The main brush of a robot vacuum is held in its housing by a frame underneath, which owners take off by hand to cut away hair. Datum: the brush's axis and the middle of its length; "behind" is toward the robot's rear.

- Brush: radius 18.9 mm, 146 mm long. Its core, radius 11 mm, has gaps in its bristles and ridges at ±38 mm, 4 mm wide. The floor is 19 mm below the axis.
- Housing mouth: 152 × 40.6 mm, its rim 8 mm below the axis.
- Front ledges at ±30 mm, 12 mm wide, front face 24.5 mm ahead, top 1 mm above the axis.
- Rear slots at ±43 mm, 11.4 mm wide, 30.9 to 39.1 mm behind; their upper edges, 5 mm below the axis, can be hooked.
- An 11 mm bearing cap beyond the right end must be kept from dropping.
- A gear case beyond the left end, from 78 mm out, reaches 11.3 mm below the axis.
- A rubber bellows leads from the housing to the dust bin, 23 to 47 mm behind. It is 55 mm wide, its middle 6 mm to the left, and reaches 2.3 mm below the axis. The housing floats, and lifts the frame's rear edge toward it by up to 9.8 mm.
- Opening in the robot's belly: 183 × 70 mm.
- A sill pushes up with 34 N. Rugs and cords must stay out of the brush.
- No lifters in the mould. 100,000 a year.

Owners will open it weekly, so it must unlatch by thumb and not snap. ABS, injection moulded, is tough enough if the latches bend gently.

A straight 2 mm arm from the plate to the rear slots' edges would be 6.5 mm long. Clearing a 0.9 mm barb would strain it by 1.5 × 2 × 0.9 / 6.5² = 6.4 %, too much for ABS. So each latch is a bow: it rises through its slot, turns, and comes down past the barb to a thumb bar. A push of under 2 mm frees it. In front, two hooks with sloping barbs let go once the rear is lifted. A window under each barb lets the mould's steel through.

Two bars, 2.8 mm wide and 3 mm high, cross the opening in the brush's gaps and hold rugs back. With 17 N at the middle of each 33.4 mm span, built in at both ends, they see about 17 MPa. The frame is 181 × 68 mm, and a small post holds the bearing cap up.

The part in CadQuery (millimetres):

```python
"""Roller guard, the frame under the brush, as it sits in the robot: x to the left, y to the rear, z up from the floor.
The brush's axis lies at y = 21, z = 19, and the middle of its length at x = -6."""

from math import radians, tan
import cadquery as cq


def about(middle, size):
    return (middle - size / 2, middle + size / 2)


DRAFT = 0.6
LEAN = tan(radians(DRAFT))
SHUT_OFF = 3.5  # the lean of an edge along which the halves of a mould shut on each other
SHUT_LEAN = tan(radians(SHUT_OFF))
SKIN = 1.6  # wall of the small mouldings
WALL = 2.0  # wall of the covers
ROLLER = (21, 19)
ROLLER_X = -6
MOUTH_W = 152
BAR_X = 38
TUNNEL_R = 20.3
RIM_Z = 11
HOOK_X = 30
GUARD_X, GUARD_Y, GUARD_Z, LATCH_X, LATCH_NOTCH = (-96, 85), (-6, 62), 5.9, 40, 28
BOWS = about(ROLLER_X, 2 * LATCH_X + 6)
BOW_Y = (52, 60)
BOW_TOP = 30
BOW_W = 10
BOW_CATCH = RIM_Z + 3
ROLLER_CASE_X = 72


def pad(xs, ys, zs, r=0, draft=DRAFT):
    """A drafted block, rib or pocket between two x, two y and two z."""
    (x0, x1), (y0, y1), (z0, z1) = xs, ys, zs
    sketch = cq.Sketch().rect(x1 - x0, y1 - y0)
    if r:
        sketch = sketch.vertices().fillet(r).reset()
    return (
        cq.Workplane("XY", origin=((x0 + x1) / 2, (y0 + y1) / 2, z0))
        .placeSketch(sketch)
        .extrude(z1 - z0, taper=draft)
    )


def flanks(x, width, z, ys, top):
    """The room between two flanks that lean for a shut-off, and are a width apart at a height."""
    low, high = (width / 2 + (z - height) * SHUT_LEAN for height in (0, top))
    return (
        cq.Workplane("XZ", origin=(x, ys[0], 0))
        .polyline([(-low, 0), (low, 0), (high, top), (-high, top)])
        .close()
        .extrude(ys[0] - ys[1])
    )


def tapered_hook(x, width, y, z0, catch, thick, ramp, barb=0.9):
    """A snap arm that widens toward its root; the barb has the given width and points along y."""
    crest = catch + ramp
    profile = [(0, z0), ((catch - z0) * LEAN, catch), (barb, crest), (barb, crest + 0.5), (-0.3, crest + 2.6), (-thick, crest + 2.6), (-thick - 0.3, z0)]
    return (
        cq.Workplane("YZ", origin=(x - width, y, 0))
        .polyline(profile)
        .close()
        .extrude(2 * width)
        .intersect(flanks(x, width, catch, about(y, 6), catch + 6))
    )


TUNNEL_X = about(ROLLER_X, MOUTH_W)
CAP_D = 11
CAP_L = 9.5
CATCH_Z = 20
FRONT_CATCH = -3.5
HOOKS, HOOK_W, HOOK_RAMP = about(ROLLER_X, 2 * HOOK_X), 10, 0.6  # the front hooks let go once the rear edge is lifted


def latch_bow(x):
    """A latch's bow: it rises from the guard, turns, and comes down past its barb to the thumb's bar"""
    (y0, y1), catch, bar = BOW_Y, BOW_CATCH + 0.05, GUARD_Z - 0.8
    outside = [(y0, GUARD_Z), (y0 + 0.25, BOW_TOP), (y1 - 0.25, BOW_TOP), (y1, catch + 3), (y1 + 0.9, catch + 0.6), (y1 + 0.9, catch), (y1, catch), (y1 - 0.1, bar)]
    inside = [(y1 - WALL, bar), (y1 - WALL - 0.3, BOW_TOP - WALL), (y0 + WALL + 0.3, BOW_TOP - WALL), (y0 + WALL, GUARD_Z)]
    return (
        cq.Workplane("YZ", origin=(x - BOW_W, 0, 0))
        .polyline(outside + inside)
        .close()
        .extrude(2 * BOW_W)
        .edges("|X").edges(">>Z[-2]").fillet(1.6)
        .edges("|X and >Z").fillet(3.6)
        .intersect(flanks(x, BOW_W, BOW_CATCH, (y0 - 1, y1 + 2), BOW_TOP))
    )


top, sole, opening = GUARD_Z + SKIN, GUARD_Z - 1.4, (3, 36.4)
guard = (
    pad(GUARD_X, GUARD_Y, (top, GUARD_Z), 6, 30)
    .union(pad(GUARD_X, GUARD_Y, (top, RIM_Z - 0.5), 6, 0))
    .cut(pad((GUARD_X[0] + 1.4, GUARD_X[1] - 1.4), (GUARD_Y[0] + 1.4, GUARD_Y[1] - 1.4), (top, RIM_Z), 4.6, 0))
    .cut(pad((ROLLER_CASE_X, GUARD_X[1] + 1), (1, GUARD_Y[1] + 1), (top, RIM_Z), draft=0))  # room of the gear case
    .union(pad((TUNNEL_X[0] - WALL, ROLLER_CASE_X - 0.2), about(ROLLER[0], 2 * TUNNEL_R + 4), (top, RIM_Z), draft=1))  # meets the housing's rim
    .union(pad(about(TUNNEL_X[0] - CAP_L / 2 - 1.5, 2.4), about(ROLLER[0], 8), (top, ROLLER[1] - CAP_D / 2 + 0.05)))  # holds the bearing cap
    .union(pad(about(ROLLER_X, MOUTH_W + 9), (0, 47), (GUARD_Z, sole), 1.5, 20))
    .cut(pad(TUNNEL_X, about(ROLLER[0], 2 * TUNNEL_R), (RIM_Z, top), draft=1))
)
for x0, x1 in ((-MOUTH_W / 2, -BAR_X - 1.4), (1.4 - BAR_X, BAR_X - 1.4), (BAR_X + 1.4, MOUTH_W / 2)):
    guard = guard.cut(pad((ROLLER_X + x0, ROLLER_X + x1), opening, (sole, top), draft=0))
guard = guard.cut(pad(about(ROLLER_X, 2 * LATCH_X), about(GUARD_Y[1], 4), (top, RIM_Z), draft=0))  # room of the bellows
for x, bow in zip(about(ROLLER_X, 2 * LATCH_X), BOWS):  # the latches open when their bars are pushed forward
    guard = (
        guard.cut(pad(about(x, LATCH_NOTCH), (BOW_Y[0] + WALL, GUARD_Y[1] + 3), (sole, RIM_Z), 1.5, 0))
        .union(latch_bow(bow))
        .union(pad(about(x, LATCH_NOTCH - 4), (BOW_Y[1] - WALL, BOW_Y[1] - 0.1), (GUARD_Z - 0.8, top), draft=0))
    )
for x in HOOKS:
    guard = (
        guard.cut(pad(about(x, HOOK_W + 4), (GUARD_Y[0] - 1, FRONT_CATCH), (top, RIM_Z), draft=0))
        .cut(pad(about(x, HOOK_W + 2), (FRONT_CATCH - 0.2, FRONT_CATCH + 1.6), (sole, top), draft=0))
        .union(tapered_hook(x, HOOK_W, FRONT_CATCH - 0.2, top, CATCH_Z - 0.15, 1.1, HOOK_RAMP))
    )

result = guard
```
